We need 100,000 cases a year for a drone's removable battery. Heights are from the belly's outer face, x forward from the craft's middle.

The bay spans x −39.3 to 32.7, y ±17.1, but only ±13.4 behind x −32.7; its roof is at 10.9. At each end an opening 21.6 mm wide runs out to x 35.15 and −41.75. Beyond it the chassis floor, 0.92 mm thick, offers a ledge, except over the middle 16.5 mm, where finger hollows 5 mm deep intrude.

Inside go a cell, 62 × 30 × 8 mm, which may swell 0.8 mm; a power receptacle, 4 × 10 × 8.8 mm, at x −36, y 0; and a charging socket, 4.5 × 5.9 × 6 mm, at x −35.75, y 9.05, top level with the rim. A 1 mm lid closes the rim at 9.7. Children take the pack out without tools, hundreds of times.

Hundreds of removals make the latches the critical feature. The case is an ABS moulding with 0.92 mm walls, parted at its rim, and leaves 0.2 mm to the bay at each side. At the leaves the parting steps down their outer faces to the barbs and lips, which then need no slides. The inside is 8.8 mm deep, which gives the cell its room to swell.

At each end a leaf 21 mm wide and 0.95 mm thick hangs from the rim, 1.6 mm off the wall. Its barbs must spring in 0.7 mm to pass the floor. Over a free length of 7.85 mm the strain is 1.5 × 0.95 × 0.7 / 7.85² = 1.6%, which is near what ABS stands repeatedly, so the leaf uses the full depth of the case. Against a plain wall, a hard pinch would take the leaf's foot 1.7 mm in: 1.5 × 0.95 × 1.7 / 8.77² = 3.1%, too much for hundreds of removals. So two ribs 1 mm wide and 0.7 mm proud run down each end wall behind the leaf. They stop its foot at 1 mm, or 1.9%; the barbs come free at about 0.85 mm, or 0.95 mm at one end if the pack lies 0.1 mm toward it, as far as the leaves let it. Cracks would start in sharp inner corners at the rim, so these are rounded to 0.5 mm, at the leaf and at the wall. The barbs are two pieces, each 2.1 mm wide, at the leaf's ends, clear of the finger hollows.

A tab 13 mm wide stands 1.6 mm below the belly, with a 1.2 mm lip for a fingertip to hook. A nest at the narrow end holds receptacle and socket, with gaps for their leads.

CAD program (CadQuery, mm):

```python
"""Battery case. z = 0 lies 10.5 mm above the belly's outer face."""

import math
import cadquery as cq

WALL = 0.92
DRAFT = 0.75
SLOPE = math.tan(math.radians(DRAFT))
BELLY_Z = -10.5
FLOOR_Z = BELLY_Z + WALL
CELL, SWELL = (62, 30, 8), 0.8  # 803060 pouch cell with its protection board, and its room to swell
CASE_X = 32.5
CASE_Y = 16.9
CASE_NOSE = -39.1
CASE_NOSE_Y = 13.2
CASE_TOP = FLOOR_Z + CELL[2] + SWELL
LATCH_W = 21
LATCH_GAP = 1.6
LATCH_T = 0.95
LATCH_STOP = 1  # travel of a leaf's foot to the ribs behind it
LATCH_R = 0.5  # inner corners under the rim, where a leaf is strained most
BARB = 0.8
BARB_W = 2.1
TAB_GRIP = 13
TAB_PROUD = 1.6
LIP = 1.2
LATCHES = ((CASE_X, 1), (CASE_NOSE, -1))
POWER_X = -36
POWER_BLOCK = (4.2, 10)
CHARGE_AT = (-35.75, 9.05)
CHARGE = (4.5, 5.9, 6)


def inset(points, by):
    """A polygon moved inward, with sharp corners."""
    sides = list(zip(points, points[1:] + points[:1]))
    turn = math.copysign(1, sum(a[0] * b[1] - b[0] * a[1] for a, b in sides))
    inward = [cq.Vector(a[1] - b[1], b[0] - a[0]).normalized() * turn for a, b in sides]
    moved = [cq.Vector(*p) + (m + n) * (by / (1 + m.dot(n))) for p, m, n in zip(points, inward[-1:] + inward, inward)]
    return [(p.x, p.y) for p in moved]


def both_sides(half):
    """An outline from its +y half."""
    return half + [(x, -y) for x, y in reversed(half) if y]


def rectangle(x0, x1, y0, y1):
    return [(x0, y0), (x1, y0), (x1, y1), (x0, y1)]


def drafted(points, z0, z1, slope=SLOPE):
    """An outline at z0, drawn to z1; it narrows on the way, or widens if slope is negative."""
    a = [(x, y, z0) for x, y in points]
    b = [(x, y, z1) for x, y in inset(points, abs(z1 - z0) * slope)]
    sides = [[a[k - 1], a[k], b[k], b[k - 1]] for k in range(len(points))]
    faces = [cq.Face.makeFromWires(cq.Wire.makePolygon(corners, close=True)) for corners in (a, *sides, b)]
    return cq.Workplane(obj=cq.Solid.makeSolid(cq.Shell.makeShell(faces)))


def along_y(profile, wide):
    """An outline in (x, z), drawn out evenly to both sides."""
    return cq.Workplane("XZ").polyline(profile).close().extrude(wide / 2, both=True)


def centred(at, long, wide):
    return rectangle(at[0] - long / 2, at[0] + long / 2, at[1] - wide / 2, at[1] + wide / 2)


CASE_PLAN = both_sides([(CASE_X, CASE_Y), (-CASE_X, CASE_Y), (-CASE_X, CASE_NOSE_Y), (CASE_NOSE, CASE_NOSE_Y)])

case = drafted(CASE_PLAN, CASE_TOP, BELLY_Z).cut(drafted(inset(CASE_PLAN, WALL), CASE_TOP, FLOOR_Z))

nest_top, nest_front = CASE_TOP - 2.5, CHARGE_AT[0] + CHARGE[0] / 2 + 0.1 + WALL  # a nest for the two sockets, which the lid holds down
nest = rectangle(CASE_NOSE + 0.6, nest_front, -POWER_BLOCK[1] / 2 - 0.1 - WALL, CASE_NOSE_Y - 0.6)
case = case.union(drafted(nest, nest_top, FLOOR_Z - 0.3, -SLOPE))
for (x, y), long, wide, seat in (
    ((POWER_X, 0), POWER_BLOCK[0] - 0.2, POWER_BLOCK[1], FLOOR_Z),
    (CHARGE_AT, CHARGE[0], CHARGE[1], CASE_TOP - CHARGE[2]),
):
    case = case.cut(drafted(centred((x, y), long + 0.05, wide + 0.05), seat, nest_top, -SLOPE))
    leads = rectangle(x - long / 2 + 0.1, nest_front + 0.3, y - wide / 2 + WALL, y + wide / 2 - WALL)
    case = case.cut(drafted(leads, FLOOR_Z, nest_top, -SLOPE))  # way for the leads

tip, foot = LATCH_GAP + LATCH_T, BELLY_Z - TAB_PROUD
leaf = [
    (-0.5, CASE_TOP),
    (tip - 0.8, CASE_TOP),
    (tip - 0.12, CASE_TOP - 0.7),
    (tip, FLOOR_Z),
    (tip, BELLY_Z),
    (LATCH_GAP, BELLY_Z),
    (LATCH_GAP - 0.15, CASE_TOP - LATCH_T),
]
leaf += [(-0.03, CASE_TOP - LATCH_T), (-0.03, CASE_TOP - 2 * LATCH_T), (-0.5, CASE_TOP - 2 * LATCH_T)]  # a root just inside the wall, so that the corner there can be rounded too
barb = [(tip - 0.1, FLOOR_Z + 2.8), (tip + BARB, FLOOR_Z + 0.4), (tip + BARB, FLOOR_Z), (tip - 0.1, FLOOR_Z)]
tab = [
    (LATCH_GAP, BELLY_Z),
    (tip, BELLY_Z),
    (tip, foot + LATCH_T),
    (tip + LIP, foot + LATCH_T),
    (tip + LIP, foot + 0.3),
    (tip + LIP - 0.3, foot),
    (LATCH_GAP, foot),
]
for x, way in LATCHES:  # pinch both tabs and pull by their lips to take the pack out
    leaves, barbs, middle, grip = (
        along_y([(x + way * dx, z) for dx, z in side], wide)
        for side, wide in ((leaf, LATCH_W), (barb, LATCH_W), (barb, LATCH_W - 2 * BARB_W), (tab, TAB_GRIP))
    )
    leaves = leaves.edges("|Y").edges(">>Z[-3]").fillet(LATCH_R)  # the two inner corners under the rim
    latch = leaves.union(barbs.cut(middle)).union(grip)
    case = case.union(latch.intersect(drafted(centred((x, 0), 18, LATCH_W), CASE_TOP, foot - 1)))
    for y in (TAB_GRIP / 4, -TAB_GRIP / 4):  # ribs that stop the leaf's foot in a hard pinch
        x0, x1 = sorted((x - way * 0.5, x + way * (LATCH_GAP - LATCH_STOP)))
        case = case.union(drafted(rectangle(x0, x1, y - 0.5, y + 0.5), BELLY_Z, CASE_TOP - 0.5, -SLOPE))

result = case
```
